Design the side wall of a round housing for a rotating 24 GHz radar on a drone's roof. Heights count from the underside of the housing's base.

- The base has a ledge 168 mm across at 2 mm height, and a centring rim 163.4 mm across up to 12 mm.
- Six sprung hooks stand on the base. Their barbs measure 165.4 mm across, and lie between 21 and 25.5 mm.
- A separate lid rests at 67 mm. Its band, 168.3 mm inside, reaches down to 62 mm and takes three 2.2 mm thread-forming screws at 64.5 mm, at -30, 90 and 210 degrees.
- The antenna sweeps a circle 137 mm across, up to 62 mm.
- The wall must let the radar through, go on by hand and come off with a flat tool at the rear (90 degrees).
- Rain and sun; 100 a year.

The wall must be clear to radar, so metal is out. PA12 printed from powder suits 100 a year, and makes the inside groove without a collapsing core. Paint protects it from the sun.

The radar sets the wall's thickness. At 24 GHz the wave is 12.5 mm long in air and about 7.6 mm in PA12 (permittivity about 2.7), so 2 mm would be close to a quarter wave, the worst thickness: it would reflect about 21% of the power on each pass and cost about 11% of the range. From 28 mm height to its top the wall is therefore half a wave thick, 3.8 mm, where the reflections from its two faces cancel. The added 1.8 mm lies inside, above the hooks and 11.7 mm clear of the antenna, and weighs about 35 g.

It is a ring, 168 mm outside. Below 28 mm height it is 2 mm thick and 164 mm inside, which leaves 0.3 mm all round the base's rim. The groove for the barbs is 0.8 mm deep and starts at 21.1 mm, so 1.2 mm of wall remains behind it. Both its flanks slope, so the hooks ride in and can be pulled out again. The lower inside edge has a lead-in.

The lid's screws need 4.4 mm of thread, twice their diameter, and the wall has only 3.8 mm. Three bosses, 5 mm square, reach in to a radius of 77 mm, 8.5 mm clear of the antenna. Their pilot holes are 1.7 mm.

A notch 14 mm wide and 2.5 mm high at the rear takes the flat tool.

The model, in CadQuery:

```python
"""Drum cover."""

import math
import cadquery as cq

LEAD_IN = 0.5
PILOT = {2.2: 1.7, 2.9: 2.3}  # thread-forming screws in nylon
DRUM_H = 69
DRUM_D = 168
DRUM_WALL = 2
RADOME_Z, RADOME_T = 28, 3.8  # from this height up the wall is half a wave thick, for 24 GHz in PA12
DRUM_SCREW_Z, DRUM_SCREW_ANGLES = DRUM_H - 4.5, (-30, 90, 210)  # three screws round the lid's band
DRUM_BOSS = (5, 6)
DRUM_PLAY = 0.3
BARB, BARB_Z, BARB_BACK, HOOK_TOP = 1, 21, 1, 25.5
PRY_NOTCH = (14, 2.5)  # at the back of the cover's rim


def on_circle(diameter, angles):
    return [(diameter / 2 * math.cos(math.radians(a)), diameter / 2 * math.sin(math.radians(a))) for a in angles]


def round_drum(r):
    """Planes on the axes of the lid's screws, looking outward."""
    return [cq.Plane(origin=(x, y, DRUM_SCREW_Z), xDir=(0, 0, 1), normal=(x, y, 0)) for x, y in on_circle(2 * r, DRUM_SCREW_ANGLES)]


def make_drum_cover():
    r, inner, top, groove, depth = DRUM_D / 2, DRUM_D / 2 - DRUM_WALL, DRUM_H - DRUM_WALL, BARB_Z + 0.1, BARB - DRUM_PLAY + 0.1
    cover = (
        cq.Workplane("XZ")
        .polyline([(inner + LEAD_IN, DRUM_WALL), (r, DRUM_WALL), (r, top - LEAD_IN), (r - LEAD_IN, top), (r - RADOME_T, top), (r - RADOME_T, RADOME_Z), (inner, RADOME_Z),
                   (inner, HOOK_TOP), (inner + depth, HOOK_TOP - 2), (inner + depth, groove + depth * BARB_BACK / BARB), (inner, groove), (inner, DRUM_WALL + 1.5)])
        .close()
        .revolve(360, (0, 0), (0, 1))
    )
    for plane in round_drum(r - 1):
        cover = cover.union(cq.Workplane(plane).rect(DRUM_BOSS[0], DRUM_BOSS[0]).extrude(-DRUM_BOSS[1]))
    for plane in round_drum(r):
        cover = cover.cut(cq.Workplane(plane).circle(PILOT[2.2] / 2).extrude(-2 * DRUM_BOSS[1]))
    notch = cq.Workplane("XY", origin=(0, r, DRUM_WALL)).box(PRY_NOTCH[0], 4 * DRUM_WALL, 2 * PRY_NOTCH[1])
    return cover.cut(notch)


result = make_drum_cover()
```
